- Keeps a threaded locking sleeve from being unscrewed right off a drone's folding arm joint.
- Datum: the axis of an M5 × 60 cross bolt with a lock nut, which already holds the joint's fork to the arm tube.
- The fork is 45.8 mm across there. The sleeve, threaded M48 × 1.5 inside, goes on from the same end before this piece does.
- When open, the sleeve must come to rest 6.5 mm in front of the datum. A hard twist by hand can drive it there with about 1 kN.
- Behind the datum 20 mm are free.
- Outdoors, often wet and gritty. Four in an aircraft, 480 a year.

The sleeve has to pass over the fork's end first, so the stop can't be a shoulder on the fork. It is a separate collar, slid on afterwards and held by the cross bolt that is there anyway.

The outside is 50 mm, so beyond the 48 mm thread there is a full ring for the sleeve to meet. The bore is 45.9 mm, a sliding fit, eased at the front edge. That leaves a wall of 2.05 mm.

The bolt takes the push in both walls: 1000 / (2 × 5 × 2.05) = 49 MPa, which 6061 carries without trouble. The collar is 13 mm long, with the bolt's 5.5 mm hole in the middle, so its face lies at the required 6.5 mm.

It is turned from tube, cross-drilled in a jig and anodised.

The model, in CadQuery:

```python
"""Sleeve stop. Goes on behind the sleeve, and keeps it on its thread.
z runs forward along the arm, from 0 at the joint's face; the cross bolt, the brief's datum, lies along y at z = -76.5."""

import cadquery as cq

CLEAR = {3: 3.4, 4: 4.5, 5: 5.5, 6: 6.6}  # clearance holes
LEAD_IN = 0.5
FORK_D = 45.8
COLLAR_D = 50
FORK_COLLAR = (-83, -70)
FORK_BOLT = sum(FORK_COLLAR) / 2


def section(points):
    """Half the section of a round piece: (diameter, z) all round."""
    return cq.Workplane("XZ").polyline([(d / 2, z) for d, z in points]).close()


def cross_hole(d, z):
    """For upright screws through a collar and the arm's tube."""
    return cq.Workplane("XZ", origin=(0, 0, z)).circle(d / 2).extrude(COLLAR_D, both=True)


STOP_BORE = FORK_D + 0.1
STOP_OUTLINE = [(COLLAR_D, FORK_COLLAR[0]), (COLLAR_D, FORK_COLLAR[1])]

collar = (
    section([(STOP_BORE, FORK_COLLAR[0]), *STOP_OUTLINE, (STOP_BORE + 1, FORK_COLLAR[1]), (STOP_BORE, FORK_COLLAR[1] - LEAD_IN)])
    .revolve(360, (0, 0, 0), (0, 1, 0))
    .cut(cross_hole(CLEAR[5], FORK_BOLT))
)

result = collar
```
